When a serving robot touches somebody with its front, this part takes the contact and presses a switch strip behind it. It clips on a T-shaped rail that runs round a shell of 238 mm radius with a 71.5 mm flat in front, which the rail spans on the same round curve, 42 mm above the floor: the rail's stem is 3 mm deep and 7 mm high, its flange 2.5 mm deep and 12 mm high, and the strip on it, 9 mm high, has its face 9.5 mm from the shell. End caps begin 84 degrees to each side of straight ahead. Pushes reach 180 N, the floor below stays 30 mm clear, and it meets scuffs, water and detergent; 2,000 are made a year.

It should be soft to the touch but trip the switch early, so I make it a hollow D of rubber, 18 mm high and standing 17 mm out from the shell, with 2.5 mm walls. A rib inside the nose ends 1 mm from the strip. A touch has only that gap to close, and the strip is not pressed at rest.

At the back the section is open. Two lips, about 3 mm thick and nearly 6 mm at the flat, fill the space between shell and flange, and leave a mouth of 7.4 mm for the 7 mm stem. They grip 2.3 mm behind the flange on each side, and stretch over it when the bumper is pulled off by hand.

EPDM stands up to water and detergent. It is compression moulded to the shell's curve, over ±84 degrees, so it lies on the shell without strain. Its ends stay open; the caps cover them.

The part in CadQuery (millimetres):

```python
"""Bumper."""

import math
import cadquery as cq

THIN = 2.5
DRAFT = math.tan(math.radians(0.6))
TAPE = 0.1  # gap between the lips and the shell
BASE_R = 240
FACET = 2.7
RING_Z = 233
BUMPER_R, BUMPER_Z, BUMPER_D, BUMPER_ANGLE = 246, 42, 18, 84
RAIL_STEM = (3, 7)
RAIL_FLANGE = (2.5, 12)
RIBBON_T = 4


def turned(section, start=0, arc=360):
    """A section (radius, height) revolved about z, from an angle measured from straight ahead (-y) toward the robot's left (+x)."""
    return (
        cq.Workplane("XZ")
        .placeSketch(section)
        .revolve(arc, (0, 0, 0), (0, 1, 0))
        .rotate((0, 0, 0), (0, 0, 1), start - 90)
    )


def base_r(z):
    return BASE_R - (RING_Z - z) * DRAFT  # the drum leans by its draft


def base_body(inset, low, high):
    """The drum of the base, with a narrow flat at the front."""
    section = cq.Sketch().polygon(
        [(0, low), (base_r(low) - inset, low), (base_r(high) - inset, high), (0, high), (0, low)]
    )
    flat = cq.Plane((0, -(BASE_R - FACET - inset), RING_Z), (1, 0, 0), (0, -1, -DRAFT))
    return turned(section).cut(cq.Workplane(flat).rect(600, 600).extrude(50))


def bumper_body(inset, start, arc):
    """A D section that opens toward the skirt."""
    half, lean = BUMPER_D / 2 - inset, 0.8
    section = (
        cq.Sketch()
        .polygon([
            (225, BUMPER_Z - half - lean),
            (BUMPER_R + half, BUMPER_Z - half + lean),
            (BUMPER_R + half, BUMPER_Z + half - lean),
            (225, BUMPER_Z + half + lean),
            (225, BUMPER_Z - half - lean),
        ])
        .vertices(">X")
        .fillet(half - lean - 0.2)
    )
    return turned(section, start, arc)


RAIL_R = base_r(BUMPER_Z)
RAIL_T = RAIL_STEM[0] + RAIL_FLANGE[0]


def bumper_hollow():
    """Both lips hook behind the rail's flange; a rib in the nose stands 1 off the switch"""
    groove = cq.Sketch().push([(RAIL_R - 5, BUMPER_Z)]).rect(20, RAIL_STEM[1] + 0.4)
    rib = (
        cq.Sketch()
        .push([(RAIL_R + RAIL_T + RIBBON_T + 7, BUMPER_Z)])
        .rect(12, THIN)
        .reset()
        .vertices()
        .fillet(1)
    )
    return (
        bumper_body(THIN, -90, 180)
        .cut(cq.Workplane("XY").circle(RAIL_R + RAIL_STEM[0]).extrude(80))
        .union(turned(groove, -89, 178))
        .cut(turned(rib, -91, 182))
    )


bumper = (
    bumper_body(0, -BUMPER_ANGLE, 2 * BUMPER_ANGLE)
    .cut(bumper_hollow())
    .cut(base_body(-TAPE, 0, 80))
)

result = bumper
```
